- Backbone of a spinner lure: joins line to hook and carries everything else. Positions run forward from the middle of the tail bead.
- Rear: a bought hook, eye wire 0.95 mm, must hang here and swing 20 degrees each way.
- Tail bead from -2.7 to 2.7 mm and weight from 2.1 to 16.1 mm, both with a 1.8 mm bore. The bead's rear mouth widens to 2.2 mm over its last 0.7 mm. Neither may slide along the shaft.
- Spacer, cone and blade carrier, bores 1.1 mm, fill 16.9 to 36.2 mm. They turn freely, and need a stop behind them and 5 to 9 mm of free travel ahead.
- Front: takes a knot or a snap of 1 mm wire.
- Pull: 50 N, hook to line, without lasting bend.
- Fresh water, often stored wet.
- Length up to 65 mm; 300,000 a year.

The bores settle much of this: one wire must run in 1.1 mm, and 1.8 mm has room for two. I use 0.8 mm spring-temper stainless 301, folded into a hairpin on a wire former. The two legs measure 1.61 mm across and fill the wide bores.

The return leg ends in a wrap of nearly half a turn round the main leg, lying on the weight's nose. It keeps the weight from sliding forward and stops the spacer. At the bead's rear mouth the legs flare at 14 degrees each side and seat there.

The rear loop has a 1.2 mm centreline radius and is 1.6 mm inside, enough for the hook wire to swing. With all 50 N on the main leg it would bend at about 50 × 1.2/0.0503 ≈ 1200 MPa. The tight curve makes that 1600 on the inside (× 1.33) and the pull itself adds 100: 1700, over the yield of 1600. The return leg has to share the load: its wrap bears on the weight, and through the bead on the loop's flare. At 25 N a side the inside sees about 600 × 1.33 + 50 ≈ 850 MPa, which holds, but only while wrap, weight and bead sit without slack.

The front eye is about 2.3 mm inside. Its wraps stop the blade carrier after 7.15 mm. Both loops need a proof pull.

The part in CadQuery (millimetres):

```python
"""Shaft."""

from math import atan2, cos, radians, sin, tan
import cadquery as cq

WIRE, BEND_R, EASE_R = 0.8, 0.9, 1.4
WRAP_R = WIRE + 0.01  # wraps and return leg lie tight on the main leg
LEG = WRAP_R / 2  # red bead and weight ride on both legs, so this far off the main leg
LOOP_R, LOOP_Z, LOOP_FLARE, LOOP_TURN = 1.2, -4.9, 14, 132  # rear loop; its plane is turned from the line eye's
TAG_WRAP, TAG_L, TAG_RISE = 165, 1.4, 0.3  # degrees round the main leg, and the end that stands out
NECK_Z, EYE_Z, NOSE_Z, EYE_W, EYE_TWIST = 46.8, 49.5, 51.6, 2.0, 0.4  # corners of the line eye
CROSS_Y, CROSS_Z = 1.1, 45.8  # the end passes behind the neck
WRAP_Z, WRAP_PITCH, WRAP_TURNS, WRAP_LEAD = 44.7, 0.83, 1.1, 1.0
WEIGHT_Z = 2.1
WEIGHT_L = 14.0
TAG_Z = WEIGHT_Z + WEIGHT_L + WIRE / 2
LOOP_DIR = cq.Vector(cos(radians(LOOP_TURN)), sin(radians(LOOP_TURN)), 0)
TWIN = LOOP_DIR * LEG  # midway between the two legs
LOOP_PLANE = cq.Plane(origin=TWIN, xDir=LOOP_DIR, normal=LOOP_DIR.cross(cq.Vector(0, 0, 1)))


def teardrop(radius, centre, flare, leg):
    """Where a loop's flank leaves its round end (x, z), and the height at which it meets the leg."""
    x, z = radius * cos(radians(flare)), centre + radius * sin(radians(flare))
    return x, z, z + (x - leg) / tan(radians(flare))


def fillet_polyline(points, radii):
    """Edges of an open polyline in space, each inner corner rounded to its own radius."""
    points = [cq.Vector(p) for p in points]
    edges, start = [], points[0]
    for before, corner, after, r in zip(points, points[1:], points[2:], radii):
        a, b = (before - corner).normalized(), (after - corner).normalized()
        half = a.getAngle(b) / 2
        p, q = corner + a * (r / tan(half)), corner + b * (r / tan(half))
        middle = corner + (a + b).normalized() * (r / sin(half) - r)
        edges += [cq.Edge.makeLine(start, p), cq.Edge.makeThreePointArc(p, middle, q)]
        start = q
    return edges + [cq.Edge.makeLine(start, points[-1])]


def tag_path():
    """The return leg leaves the bore, turns level and is wrapped round the main leg; drawn from its free end."""

    def on_wrap(angle):
        return cq.Vector(WRAP_R * cos(radians(angle)), WRAP_R * sin(radians(angle)), 0)

    up = cq.Vector(0, 0, 1)
    wrap_end = on_wrap(TAG_WRAP)
    out = up.cross(wrap_end).normalized()
    tip = wrap_end + out * TAG_L + up * TAG_RISE
    tilt = 2 * atan2(TAG_RISE, TAG_L)  # slope of the arc at the tip
    bend = [(0, WRAP_R, 0), (WRAP_R, WRAP_R, 0), (WRAP_R, 0, 0), (WRAP_R, 0, -BEND_R)]
    edges = [
        cq.Edge.makeTangentArc(tip, out * -cos(tilt) + up * -sin(tilt), wrap_end),
        cq.Edge.makeThreePointArc(wrap_end, on_wrap((TAG_WRAP + 90) / 2), cq.Vector(0, WRAP_R, 0)),
        cq.Edge.makeBezier([cq.Vector(p) for p in bend]),
    ]
    place = cq.Location((0, 0, TAG_Z), (0, 0, 1), LOOP_TURN)
    return [e.moved(place) for e in edges]


def shaft_path():
    """From the tag down the return leg, round the rear loop, up the main leg, round the line eye and into the wraps."""
    x, z, throat = teardrop(LOOP_R, LOOP_Z, LOOP_FLARE, LEG)
    flat = LOOP_PLANE.toWorldCoords
    place = cq.Location((0, 0, WRAP_Z), (1, 0, 0), 180) * cq.Location((0, 0, 0), (0, 0, 1), 90)
    helix = cq.Wire.makeHelix(WRAP_PITCH, WRAP_PITCH * WRAP_TURNS, WRAP_R, lefthand=True)
    wraps = helix.moved(place).Edges()[0]
    wrap_start = wraps.positionAt(0)
    eye = [(0, 0, NECK_Z), (-EYE_W, 0, EYE_Z), (0, 0, NOSE_Z), (EYE_W, EYE_TWIST, EYE_Z)]
    end = [(-BEND_R, CROSS_Y, CROSS_Z), wrap_start - wraps.tangentAt(0) * WRAP_LEAD, wrap_start]
    return cq.Wire.assembleEdges(
        [
            *tag_path(),
            *fillet_polyline([flat(p) for p in ((LEG, TAG_Z - BEND_R), (LEG, throat), (x, z))], [EASE_R]),
            cq.Edge.makeThreePointArc(flat((x, z)), flat((0, LOOP_Z - LOOP_R)), flat((-x, z))),
            *fillet_polyline([flat((-x, z)), (0, 0, throat), *eye, *end], [EASE_R] * 5 + [BEND_R] * 2),
            wraps,
        ]
    )


path = shaft_path()
d = WIRE

result = (
    cq.Workplane(cq.Plane(origin=path.positionAt(0), normal=path.tangentAt(0)))
    .circle(d / 2)
    .sweep(path, transition="transformed")
)
```
